Above the feeder of a survey robot, a bridge bar limits how far a sprung track can rise and fall. Four equal supports hold the bar over the top plate. Design the support.

- Distance from plate to bar: 37 mm.
- An M6 screw runs down through the bar and each support into the plate, with a preload of about 6 kN.
- Supports stand at the corners of a 250 × 22 mm rectangle under a bar 40 mm wide, and must not stick out past it.
- The hanging track and its springs add up to 150 N of compression to each.
- Rain and mud; no maintenance.
- Twenty a year, interchangeable.

Screw preload, not the track, governs: 6 kN against 150 N. A plain sleeve round the screw carries it best, turned from 6061 bar and faced to length.

The bore is 6.6 mm, free on the M6 screw. The outside is 14 mm. With its centre 9 mm inside the bar's edge, the sleeve then stays 2 mm within it, and leaves 8 mm to its neighbour.

After 0.5 mm chamfers, each end face is a ring from 7.6 to 13 mm, or 87 mm². The preload presses it with 6,000/87 = 69 MPa, about a quarter of the alloy's yield.

The 37 mm length is the one dimension to watch. Unequal sleeves would tilt the bar, so all four for a robot are best faced at the same stop.

The model, in CadQuery:

```python
"""Pillar."""

import cadquery as cq

LEAD_IN = 0.5
CLEAR = {2: 2.2, 3: 3.4, 4: 4.5, 5: 5.5, 6: 6.6, 10: 11}
BRIDGE_GAP = 37
PILLAR_D = 14


result = (
    cq.Workplane("XY")
    .circle(PILLAR_D / 2)
    .circle(CLEAR[6] / 2)
    .extrude(BRIDGE_GAP)
    .faces("<Z or >Z")
    .edges()
    .chamfer(LEAD_IN)
)
```
